Between the two motors of a drone's camera gimbal sits one rigid piece; please design it. Origin where the pitch axis meets the aircraft's middle plane, x left, y aft, z up, mm.

- Pitch motor, 16.2 round, along x from 9.2 to 18.2. Its fixed end, at x 18.2, takes two M1.6 screws at z ±4.5.
- Roll motor behind, axis along y at x 2, z 0. Its turning face at y 14 takes two M1.6 at x 2 ± 4.5.
- Camera barrel, radius 9.6, from x -19 to 11.2, turns about x. Its left rim, x 9.2 to 11.2, has a notch for a 2.4 wide end stop, which stands behind the axis and enters from the left.
- The roll motor's holder has a like notch to the left of the roll axis, radius 8.5 to 9.7, y 14.5 to 16.8.
- Leads, 0.5 to 1 mm thick, run from the pitch motor's 4.2 hollow shaft to the roll motor's. The pitch motor's own wires leave its fixed end at y 4.4 and join them. A cap, bored 16.6 about the pitch axis, will cover them at x 19.6, held by one 1 mm screw.

Torque peaks at 12 mN·m.

Any flex here shows as a shaking picture, and the walls have to be thin. So the link is moulded in nylon with 30 % glass.

It is an L. A cup, 19 mm across, holds the pitch motor against a 1.4 mm floor. From it a cross arm, 9 mm high, runs behind the barrel to the roll motor. The arm is a channel: a 1.4 mm back with two flanges of 1.3 mm, which thin to 1.05 at the free end. They stiffen it and box in the leads. Their edges come forward to y 9.3, 0.2 mm from the barrel; at y 9.8 they would leave 0.7 mm, and a 0.5 mm lead could slip out there. The flanges run on into the cup, so the corner isn't a bare plate.

Holes of 4.6 mm face both hollow shafts. A slot in the cup's floor lets out the motor's own wires, and another, in the wall beside the cup, lets all the leads into the channel.

Two fingers, 2.4 mm wide, reach into the notches as end stops. At 12 mN·m each sees about 1.4 N. On the outer face stand a small boss for the cap's screw and two pegs in the cap's bore, which keep it from turning about that screw.

CAD program (CadQuery, mm):

```python
"""Gimbal link. The pitch motor's cup, and the cross arm that is screwed to the roll motor: a channel for the leads, whose flanges run on into the cup."""

import math
import cadquery as cq

WALL = 1.2
DRAFT = 0.6
SIDES = (1, -1)  # left, right
TINY_PILOT = 0.8
BARREL_D = 19.0
BARREL_X = (-19.0, -11.3, 11.2)  # end cap, its seam, the barrel's end at the pitch motor
GIMBAL_MOTOR_D, GIMBAL_MOTOR_H, GIMBAL_PITCH = 16.2, 9.0, 4.5  # M1.6 at both faces
FLANGE, FLANGE_BORE = 1.4, 4.6  # walls that the gimbal motors are screwed to
PITCH_FACE = BARREL_X[2] - 2  # the pitch motor's rotor stands in the barrel's end
LINK_X = PITCH_FACE + GIMBAL_MOTOR_H + FLANGE  # the link's outer face
LINK_HALF = 4.5
LINK_CHANNEL, LINK_LIP = 3.2, 9.3  # half the room between the link's two flanges, and their edge behind the pitch axis, too near the barrel for a lead to slip out
CAP_SCREW, CAP_BOSS = [(5.2, -2.9)], 1.1
CAP_BORE = BARREL_D - 2 * WALL
CAP_PEG_D, CAP_PEG_H, CAP_PEG_ANGLES, CAP_PEG_PLAY = 1.4, 1.0, (60, 240), 0.1  # two pegs in that bore keep the cap from turning about its screw
ROLL_FACE = 14.0  # roll motor's rotor, behind the pitch axis
ROLL_X = 2.0  # the roll axis lies toward the pitch motor, and a weight in the end cap balances the rest
FINGER = 2.4


def tan(degrees):
    return math.tan(math.radians(degrees))


def polar(radius, degrees):
    return radius * math.cos(math.radians(degrees)), radius * math.sin(math.radians(degrees))


def along_x(x):
    """Outlines in (y, z), heights along +x."""
    return cq.Workplane("YZ", origin=(x, 0, 0))


def ahead(y):
    """Outlines in (x, z), heights along -y."""
    return cq.Workplane("XZ", origin=(0, y, 0))


GIMBAL_HOLES = [(0, s * GIMBAL_PITCH) for s in SIDES]  # one above the other
ROLL_HOLES = [(ROLL_X + s * GIMBAL_PITCH, 0) for s in SIDES]  # side by side

mouth, floor, end, finger = BARREL_X[2] + 0.3, LINK_X - FLANGE, ROLL_X - 7.6, GIMBAL_MOTOR_D / 2 + 0.4
cup_depth = LINK_X - mouth

# the cross arm
link = (
    ahead(ROLL_FACE)
    .polyline([(LINK_X, -LINK_HALF), (LINK_X, LINK_HALF), (end, LINK_HALF - 0.25), (end, 0.25 - LINK_HALF)])
    .close()
    .extrude(ROLL_FACE - 7)
    .edges("|Y")
    .edges("<X")
    .fillet(0.6)
)
link = link.cut(
    cq.Workplane(origin=(end - 1, 0, 0)).box(mouth - end + 1, LINK_LIP, 2 * LINK_HALF, centered=(False, False, True))
)

# the room between the cross arm's flanges, as far as the pitch motor's turning face
link = link.cut(
    cq.Workplane(origin=(-BARREL_D, LINK_LIP, 0)).box(
        BARREL_D + PITCH_FACE, ROLL_FACE - FLANGE - LINK_LIP, 2 * LINK_CHANNEL, centered=(False, False, True)
    )
)
link = link.cut(
    along_x(PITCH_FACE)
    .moveTo((ROLL_FACE - FLANGE) / 2, 0)
    .rect(ROLL_FACE - FLANGE, 2 * LINK_CHANNEL)
    .extrude(floor - PITCH_FACE, taper=DRAFT)
)

# the pitch motor's cup
link = link.union(
    cq.Workplane(
        obj=cq.Solid.makeCone(
            BARREL_D / 2 - cup_depth * tan(DRAFT), BARREL_D / 2, cup_depth, cq.Vector(mouth, 0, 0), cq.Vector(1, 0, 0)
        )
    )
)
link = link.union(
    along_x(PITCH_FACE + 0.3).moveTo(finger + 0.3, 0).rect(1.0, FINGER).extrude(mouth + 1 - PITCH_FACE - 0.3)
)  # pitch stop
link = link.union(
    ahead(ROLL_FACE + 2.5).moveTo(ROLL_X + finger + 0.8, 0).rect(1.6, FINGER).extrude(2.5)
)  # roll stop
link = link.cut(along_x(mouth).circle((GIMBAL_MOTOR_D + 0.55) / 2).extrude(floor - mouth, taper=DRAFT))

# the pitch motor's flange
link = link.cut(along_x(floor).pushPoints(GIMBAL_HOLES).circle(1.8 / 2).extrude(FLANGE))
link = link.cut(along_x(floor).circle(FLANGE_BORE / 2).extrude(FLANGE))
link = link.cut(
    along_x(floor).moveTo(5.4 / 2, 0).rect(5.4, 1.8).extrude(FLANGE).edges("|X").fillet(0.5)
)  # off a flange's bore, for the stator's wires
slot_low, slot_high = BARREL_D / 2 + 0.15, ROLL_FACE - FLANGE - 0.3
link = link.cut(
    along_x(floor)
    .moveTo((slot_low + slot_high) / 2, 0)
    .rect(slot_high - slot_low, 4)
    .extrude(FLANGE)
    .edges("|X")
    .fillet(0.6)
)

# the cap's screw and pegs
link = link.union(along_x(LINK_X).pushPoints(CAP_SCREW).circle(3.2 / 2).extrude(CAP_BOSS))
link = link.cut(along_x(floor).pushPoints(CAP_SCREW).circle(TINY_PILOT / 2).extrude(FLANGE + CAP_BOSS))
link = link.union(
    along_x(LINK_X)
    .pushPoints([polar((CAP_BORE - CAP_PEG_D) / 2 - CAP_PEG_PLAY, turn) for turn in CAP_PEG_ANGLES])
    .circle(CAP_PEG_D / 2)
    .extrude(CAP_PEG_H, taper=5)
)

# the roll motor's flange
link = link.cut(ahead(ROLL_FACE).pushPoints(ROLL_HOLES).circle(1.8 / 2).extrude(FLANGE))
link = link.cut(ahead(ROLL_FACE).moveTo(ROLL_X, 0).circle(FLANGE_BORE / 2).extrude(FLANGE))

result = link
```
